- Job: hold position sensors beside the carriage of a linear module, so that the user can shift them along the travel. One per module, 1,500 modules a year.
- Datum: y from the motor end of the module's steel guide rail, z up from the bed.
- Guide rail: 440 mm long, with a flat upright wall from z 12 to 26.5 mm. The wall has M2.5 threads, 5 mm deep, at z 18.5 mm and y 20, 220 and 420 mm.
- Sensors: M3 screws in DIN 562 square nuts, 5.5 mm across and 1.8 mm thick. They must reach any place from y 56 to 384 mm without anything being unscrewed from the wall.
- Load: the sensors' own weight.
- Room: 8 mm outward from the wall.
- Surroundings: indoors, 10 to 40 °C, light dust.

A sensor that can stop anywhere needs a continuous slot, and 1,500 pieces of 438 mm make 657 m a year of one section. That suits an extrusion in 6063-T6, with even 1 mm walls, then sawn, drilled and black anodised.

The slot is 5.8 mm high inside, so a 5.5 mm square nut slides but cannot turn. Its 3.4 mm mouth passes an M3 screw and leaves a 1.2 mm lip above and below to hold the nut.

The fixing screws sit inside the slot, and the nuts have to pass them. An M2.5 button head is 1.4 mm high; with the 1.8 mm nut that makes 3.2 mm, and the slot is 3.6 mm deep. The heads are 4.7 mm across, too wide for the mouth, so it is opened to 5 mm at the three screws. A 5.5 mm nut still cannot fall out there.

Outside, the section is 7.8 mm high and stands 5.6 mm off the wall. Both ends are open for the nuts.

The model, in FreeCAD:

```python
"""Sensor rail. y is the brief's; x = 0 is the guide rail's wall, and z = 0 lies 18.5 mm above the bed, level with the threads."""

import FreeCAD as App
import Part
from FreeCAD import Vector

CLEAR = {2.5: 2.9, 3: 3.4, 4: 4.5, 5: 5.5, 6: 6.6}
LEFT = Vector(-1, 0, 0)
RAIL_L = 440
SENSOR_H = 7.8
SENSOR_W = 5.6
SENSOR_WALL = 1
SENSOR_MOUTH = 3.4
SENSOR_L = 438
SENSOR_PITCH = 200
SENSOR_KEY = 5
SENSOR_HOLES = [RAIL_L / 2 + i * SENSOR_PITCH for i in (-1, 0, 1)]


def holes(shape, places, along, d, depth):
    return shape.cut([Part.makeCylinder(d / 2, depth, p, along) for p in places])


def bar(x, width, height):
    y = (RAIL_L - SENSOR_L) / 2
    return Part.makeBox(width, SENSOR_L, height, Vector(x, y, -height / 2))


rail = bar(0, SENSOR_W, SENSOR_H)
long_edges = [e for e in rail.Edges if abs(e.Length - SENSOR_L) < 1e-6]
rail = rail.makeFillet(0.5, long_edges)
rail = rail.cut(bar(SENSOR_WALL, SENSOR_W - 2 * SENSOR_WALL, SENSOR_H - 2 * SENSOR_WALL))
rail = rail.cut(bar(SENSOR_W / 2, SENSOR_W, SENSOR_MOUTH))

places = [Vector(SENSOR_W, y, 0) for y in SENSOR_HOLES]
rail = holes(rail, places, LEFT, SENSOR_KEY, 2 * SENSOR_WALL)
rail = holes(rail, places, LEFT, CLEAR[2.5], SENSOR_W)

result = rail.removeSplitter()
Part.show(result)
```
